At four short places on a card's front flange there is room for only one shielding contact, and it has to bridge to the card above. Design that contact; with four on each of 3,000 cards we need 12,000 a year.

The flange is 1 mm thick. At each place it has two slots, one ahead of the other, with 6.2 mm of solid land between them. Each slot is 1.7 mm long in that direction and 4.65 mm wide. A neighbour with a flat underside passes over from the front and comes to rest 0.8 mm above the flange. The contact must spring back when that card is pulled, stay on when nothing presses it, and be fitted from above by hand.

Twelve thousand a year justifies a small press tool, so this is blanked from strip and formed on slides. The material is 301 stainless spring strip, 0.05 mm thick.

It is one arch, 4.25 mm wide, which leaves 0.2 mm on each side in the slots. With the hooks up against the land, the crest stands about 1.5 mm above the flange, and the neighbour at 0.8 mm presses it down by 0.7 mm. The first 0.3 mm of that is play, until the flanks rest on the land's edges; the other 0.4 mm bends the spring and gives the contact its pressure. The sloping flanks lead that card on.

Both ends turn down through the slots and then inward under the land, as hooks 1.5 mm long. Either hook alone would let the contact tip off, and the two together hold it without glue. As the arch flattens its feet spread. They start about 0.2 mm clear of the land's edges, and each slot leaves them about 1.5 mm to move outward.

The part in CadQuery (millimetres):

```python
"""Narrow finger."""

import cadquery as cq

FACE_T = 1
FINGER_T = 0.05
FINGER_R = 0.2
FINGER_H = 1.5
FINGER_HOOK = 1.5
LAND = 6.2
NARROW_W = 4.25


def arch_block(path, offset, r, top_r, width):
    """Solid block inside the closed path moved out by offset, with corner radii r and top_r at the peak."""
    return (
        cq.Workplane("YZ")
        .polyline(path)
        .close()
        .offset2D(offset, "intersection")
        .extrude(width / 2, both=True)
        .edges("|X and (not >Z)")
        .fillet(r)
        .edges("|X and >Z")
        .fillet(top_r)
    )


def finger_arch(land, width):
    """A finger's arch, hooked under both edges of its land, whose rear top edge is the x axis."""
    front, rear, under = -land - FINGER_R, FINGER_R, -FACE_T - FINGER_T / 2
    path = [(front, under), (rear, under), (rear, 0.25), (-land / 2, FINGER_H + 0.35), (front, 0.25)]
    top_r = round(land ** 2 / 12)

    outside = arch_block(path, FINGER_T / 2, FINGER_R + FINGER_T, top_r + FINGER_T, width)
    inside = arch_block(path, -FINGER_T / 2, FINGER_R, top_r, width)

    # the opening between the two hooks
    opening = cq.Workplane("XY", origin=(0, -land / 2, under)).box(
        2 * width, rear - front - 2 * FINGER_HOOK, 4 * FINGER_T
    )
    return outside.cut(inside).cut(opening)


width = NARROW_W
land = LAND

result = finger_arch(land, width)
```
